We need the panel that closes the rear opening of a positioner's base and holds its 78-pin data plug. Take the middle of the plug as datum. Its shell is 53.6 × 11.9 mm, D-shaped with sides at 80°, and stands 6 mm out of a flange that lies level with the base's seat. The flange has M3 threads 61.1 mm apart, for jack posts 4 mm high. Mated flanges should end up 6.7 mm apart.

The opening is 70 mm wide and reaches 10.7 mm above the datum; from 7.7 mm below the datum downward it widens to 88 mm. The base has M3 threads at ±40.5 mm across and ±4 mm up and down. The flat seat is 96 mm wide, with a lip 11.8 mm above the datum and a bottom cover 12.3 mm below it. Plugging forces must not reach the solder joints. Dry lab, 120 a year.

Thickness comes first, because it sets how deep the plugs mate: 6.7 less the 4 mm posts leaves 2.7, and 2.66 mm sheet does it. The panel is flat, so I cut it by laser from 5052 aluminium, with no tool to pay for at 120 a year.

At 94 × 23 mm it covers the 88 mm opening by 3 mm at each side. It keeps 0.3 mm from the lip and ends 0.8 mm above the bottom cover. The D-shaped cut-out clears the shell by 0.3 mm above and below and by 0.24 mm at the slanting sides, more than the 0.1 mm that the posts can shift in their holes, so the plug settles by its posts and not by its shell. Two 3.2 mm holes take the jack posts, which clamp the flange to the panel. Four more of 3.2 mm carry the plugging force into the base. The corners have a 2 mm radius.

The model, in CadQuery:

```python
"""Connector panel."""

import math

import cadquery as cq

CLEARANCE = {2: 2.2, 2.5: 2.7, 3: 3.2, 4: 4.3, 6: 6.6}
COVER_T = 2.66
PANEL_W, PANEL_H, PANEL_T, PANEL_SCREW_X, PANEL_SCREW_PITCH = 94, 23, COVER_T, 40.5, 8
DD_SHELL = (11.9, 53.6)
DD_SCREW_PITCH = 61.1
DATA_CUTOUT_PLAY = 0.6
PANEL_SCREWS = [(x * PANEL_SCREW_X, y * PANEL_SCREW_PITCH / 2) for x in (-1, 1) for y in (-1, 1)]


def d_shape(size, thickness, more=0.0):
    """The keyed body of a D-sub shell, long in x, grown by more."""
    width, length = size[0] + 2 * more, size[1] + 2 * more
    inset = width / math.tan(math.radians(80))
    return (
        cq.Workplane("XY")
        .polyline([
            (-length / 2 + inset, -width / 2),
            (length / 2 - inset, -width / 2),
            (length / 2, width / 2),
            (-length / 2, width / 2),
        ])
        .close()
        .extrude(thickness)
        .edges("|Z")
        .fillet(2.5 + more)
    )


panel = (
    cq.Workplane("XY")
    .rect(PANEL_W, PANEL_H)
    .extrude(PANEL_T)
    .edges("|Z")
    .fillet(2)
    .faces(">Z")
    .workplane(origin=(0, 0, PANEL_T))
    .pushPoints(PANEL_SCREWS + [(-DD_SCREW_PITCH / 2, 0), (DD_SCREW_PITCH / 2, 0)])
    .hole(CLEARANCE[3])
    .cut(d_shape(DD_SHELL, PANEL_T, DATA_CUTOUT_PLAY / 2))
)

result = panel
```
